- Brings gas through the lid of a stirred culture vessel and carries the gas pipe that hangs below. That pipe ends in a ring with outlets up to 43 mm from this port's axis. They must stay within 1 mm of their places, and the ring is too wide to pass the port.
- Heights are from the lid's top face. The lid is 16 mm thick, with an untapped 8.2 mm hole, whose lower edge has a 0.5 mm chamfer at 45° to lead the O-ring in.
- Underneath, round the hole, is a pocket 13 x 10.1 mm, 2 mm deep, with corners of 2.5 mm radius.
- The gas pipe is 6 mm outside, 4 mm inside, and its upper end lies at -18 mm.
- A 5.5 x 1.5 mm O-ring seals in the hole.
- Gas hose: 4 mm bore, 0.5 L/min, 0.5 bar at most.
- Above the lid, the next fitting begins 8.7 mm from the port's axis.
- 300 a year; broth and 121 °C steam.

Because the ring cannot pass the hole, the stem enters from below and is drawn up by an M8 nut on top. Tightening that nut would swing the ring aside, so the stem's 12 mm collar has two flats, 10 mm apart, that lie in the 10.1 mm pocket. The 0.1 mm of play allows 0.9° of turn, or 0.7 mm at 43 mm.

It is turned from 316L, which suits broth and steam and welds to the pipe, and the flats are milled. The collar reaches 5 mm below the lid. A 6.1 mm socket in its end, 3 mm deep, locates the pipe, with almost 2 mm of steel beside it at the flats.

The O-ring's groove is 5.8 mm across. In the 8.2 mm hole that leaves 1.2 mm for the 1.5 mm cord, a 20% squeeze that the nut's torque cannot change.

The groove is also the weakest section. With the 3 mm gas bore it has 19.4 mm², so each newton metre on the nut, about 625 N, gives 32 MPa of tension. As the flats hold the collar, about half the torque also twists the groove, and the two together come to 41 MPa. 316L yields from 170 MPa, so the nut is tightened to 2 N m, which makes 82 MPa. The 15 N m or so that is usual for M8 would tear the stem.

A 5 mm spigot, 11 mm long, takes the hose, and the nut passes over it.

The part in OpenSCAD (millimetres):

```openscad
// Sparger stem.

$fn = 96;

LID_D = 160;
LID_T = 16;
STEM_AF = 10;
STEM_POCKET_H = 2;
PIPE_D = 6;
PIPE_HOLE = PIPE_D + 0.1;
STEM_SEAT = STEM_POCKET_H - LID_T;
// [diameter, z, chamfer]
STEM = [
    [12, STEM_SEAT - 7, 0.5],
    [12, STEM_SEAT, 0],
    [8, STEM_SEAT, 0],
    [8, 8.5, 0.7],
    [5, 8.5, 0],
    [5, 19.5, 0.4]
];
STEM_GROOVE = [5.8, -11, -9];  // [diameter, low z, high z]
STEM_BORE = 3;
STEM_SOCKET = 3;
eps = 0.01;

// The point at a distance from p on the way to q.
function toward(p, q, distance) = p + distance * (q - p) / norm(q - p);

// The [radius, z] corners of a turned outline, with its chamfers, closed on the axis.
function contour(points) =
    let (
        last = len(points) - 1,
        corners = [
            [0, points[0][1]],
            for (p = points) [p[0] / 2, p[1]],
            [0, points[last][1]]
        ]
    )
    [
        corners[0],
        for (i = [1 : last + 1])
            let (edge = points[i - 1][2])
            each (edge > 0
                ? [toward(corners[i], corners[i - 1], edge),
                   toward(corners[i], corners[i + 1], edge)]
                : [corners[i]]),
        corners[last + 2]
    ];

// Half the section of a turned piece.
module section(outline, grooves = []) {
    difference() {
        polygon(contour(outline));
        for (g = grooves)
            translate([g[0] / 2, g[1]])
                square([LID_D, g[2] - g[1]]);
    }
}

module stem() {
    bottom = STEM[0][1];
    top = STEM[len(STEM) - 1][1];

    difference() {
        rotate_extrude()
            section(STEM, grooves = [STEM_GROOVE]);

        translate([0, 0, bottom - eps])
            cylinder(d = STEM_BORE, h = top - bottom + 2 * eps);

        translate([0, 0, bottom - eps])
            cylinder(d = PIPE_HOLE, h = STEM_SOCKET + eps);

        for (side = [-1, 1])
            translate([-STEM_AF / 2, side * STEM_AF - STEM_AF / 2, STEM_SEAT - LID_T])
                cube([STEM_AF, STEM_AF, LID_T + eps]);
    }
}

stem();
```
